A drone's landing leg is raised by a crank through a flat aluminium link, 3.04 mm thick with a 6.4 mm hole at each end, and this part is the link's bearing at either end; four an aircraft make 1,000 a year. Crank and leg have flat faces 9.3 mm apart, each with an M4 thread, and the link must run midway between them on a button-head screw at each end, whose head is 7.6 mm across and 2.2 mm high and must pass the opposite face. The boss on the leg is 10 mm across, a hard landing puts 560 N through the link, and the joint turns slowly, in dust and without regular oiling.

The link has to turn freely while the screw is fully tight, so the bush carries the clamping force and the link runs round it. Free-cutting C360 brass is turned and parted in one go, and runs against anodised aluminium without oil.

The bearing part is 6.35 mm across, 0.05 mm under the link's hole. A landing loads it with 560 N / (6.35 x 3.04 mm) = 29 MPa. It is 3.3 mm long for a link of 3.04 mm, which leaves 0.26 mm of side play once the screw is tight.

The flange is 3 mm thick, which puts the link midway between the two faces. It also makes room for the screw from the other end: its 2.2 mm head passes with 0.8 mm to spare. At 10 mm across, the flange covers the leg's boss and gives the bush a broad foot against tipping. The bore is 4.1 mm for the M4 screw.

CAD program (CadQuery, mm):

```python
"""Link bush."""

import cadquery as cq

BUSH_D = 6.4
BUSH_FLANGE = 3
BUSH_LENGTH = 6.3
EYE_R = 5

r, bore = (BUSH_D - 0.05) / 2, 4.1 / 2

result = (
    cq.Workplane("XY")
    .circle(EYE_R)
    .extrude(BUSH_FLANGE)
    .faces(">Z")
    .workplane()
    .circle(r)
    .extrude(BUSH_LENGTH - BUSH_FLANGE)
    .faces(">Z")
    .edges()
    .chamfer(0.2)
    .faces(">Z")
    .workplane()
    .hole(2 * bore)
)
```
